80,000 shafts a year are needed for a miniature motor that drives a propeller directly. Depths run down from the upper bearing's top face.

- Two ball bearings, 1.5 mm bore, occupy depths 0 to 1.2 and 4.4 to 5.6 mm. Their inner rings are 2.3 mm outside. The shaft must slide in from below by hand.
- Below the lower bearing an aluminium cap with a 1.48 mm bore is pressed on, from depth 6.3 to 7.6 mm. Its position must come from the shaft, not from a gauge.
- The propeller hub, with a 1.45 mm bore, grips the next 5 mm.
- Propeller and cap push up with 1.3 N and must bear on the lower inner ring. Torque is 7 mN m at 55,000 rpm.
- Above the upper bearing come a 0.2 mm washer and a 0.3 mm E-clip for a 1.2 mm groove, with 0.1 mm end play.
- The top end stays within 1.6 mm of the datum.
- Expect propeller strikes and damp air.

Thrust, cap position and end play can all come from one collar. I head it from wire a little over 1.5 mm thick, which saves turning a 2.3 mm bar down to 1.5 mm. Heading gives only the blank: the groove is turned, and after hardening both diameters and both faces of the collar are ground, because a headed shank varies too much for the cap's 0.02 mm press fit. Stainless 420 resists damp and can be hardened, against wear and bending in a strike.

- The collar is 2.3 mm across and 0.7 mm long. Its upper face bears on the bearing's inner ring, its lower face stops the cap.
- Below it the shaft is ground to 1.5 mm, for the pressed cap and the propeller. Torsion is only 16 x 7 / (π x 1.5³) = 11 MPa.
- Above it the shaft is ground to 1.49 mm, so it slides through the bearings.
- The clip's groove is 1.2 mm in diameter and 0.4 mm wide, from 0.2 to 0.6 mm above the datum. With washer and clip in place, 0.1 mm of play remains.
- Total length is 14 mm, ending 1.4 mm above the datum. Both ends have a 0.15 mm lead-in.

The part in FreeCAD (millimetres):

```python
"""Shaft."""

import FreeCAD as App
import Part
from FreeCAD import Vector

TUBE_END = -5.6
CAP_WEB = -6.3
CAP_END = -7.6
SHAFT_D = 1.5
PROP_SEAT = 5
SHAFT_TOP = 1.4
COLLAR_D = 2.3
JOURNAL_D = SHAFT_D - 0.01  # above the collar the shaft is ground to slide through both bearings
SHAFT_END = CAP_END - PROP_SEAT
WASHER_T = 0.2
CLIP_T = 0.3
GROOVE_D = 1.2
GROOVE_W = 0.4
END_PLAY = 0.1  # between the shaft's collar and its clip
GROOVE_Z = WASHER_T + CLIP_T + END_PLAY - GROOVE_W
LEAD_IN = 0.15

r, journal, groove, foot = SHAFT_D / 2, JOURNAL_D / 2, GROOVE_D / 2, GROOVE_Z
section = [
    (0, SHAFT_END), (r - LEAD_IN, SHAFT_END), (r, SHAFT_END + LEAD_IN),
    (r, CAP_WEB), (COLLAR_D / 2, CAP_WEB), (COLLAR_D / 2, TUBE_END), (journal, TUBE_END),
    (journal, foot), (groove, foot), (groove, foot + GROOVE_W), (journal, foot + GROOVE_W),
    (journal, SHAFT_TOP - LEAD_IN), (journal - LEAD_IN, SHAFT_TOP), (0, SHAFT_TOP),
]
profile = Part.makePolygon([Vector(x, 0, z) for x, z in section + section[:1]])
shaft = Part.Face(profile).revolve(Vector(0, 0, 0), Vector(0, 0, 1), 360)

result = shaft
Part.show(result)
```
